Three sealed 12 V batteries stand side by side in a mower's open-topped tray and must be held down on rough slopes. Each is 77 mm wide, 181 long and 167 high, so the row is 231 mm wide. Measured from the middle of the row's top, an upright M8 rod stands 122 mm to each side. The batteries' poles begin 70 mm from the row's centre line, towards both ends of the batteries, and nothing metal may come near them. The batteries weigh 5.9 kg each; a 3 g bump lifts the row with 520 N. The bay is damp and dusty. Three hundred sets are built a year.

A single strap across the middle holds all three batteries and stays far from the poles. I laser cut it from 4 mm S235, 30 mm wide and 264 mm long, with 5 mm corners and a 9 mm hole for each rod.

Its edges are 15 mm from the centre line, which leaves 55 mm to the nearest pole. The load is spread over 231 mm between rods 244 mm apart, so the bending moment in the middle is 520 x (61 - 28.9) = 16,700 N mm. On a section modulus of 80 mm³ that is 209 MPa, under the 235 MPa yield but not by much. At 3 mm it would be 371 MPa and the strap would bend. Powder coating protects it and adds some insulation.

The part in CadQuery (millimetres):

```python
"""Battery bar."""

import cadquery as cq

RIGHT, LEFT = -1, 1
SIDES = (RIGHT, LEFT)
CLEAR = {3: 3.4, 4: 4.5, 5: 5.5, 6: 6.6, 8: 9, 10: 11, 16: 17}  # ISO 273 clearance holes
BATTERY_BOLT_Y = 122
BAR = (30, 264, 4)

result = (
    cq.Workplane("XY")
    .box(*BAR, centered=(True, True, False))
    .edges("|Z")
    .fillet(5)
    .faces(">Z")
    .workplane(origin=(0, 0, BAR[2]))
    .pushPoints([(0, s * BATTERY_BOLT_Y) for s in SIDES])
    .hole(CLEAR[8])
)
```
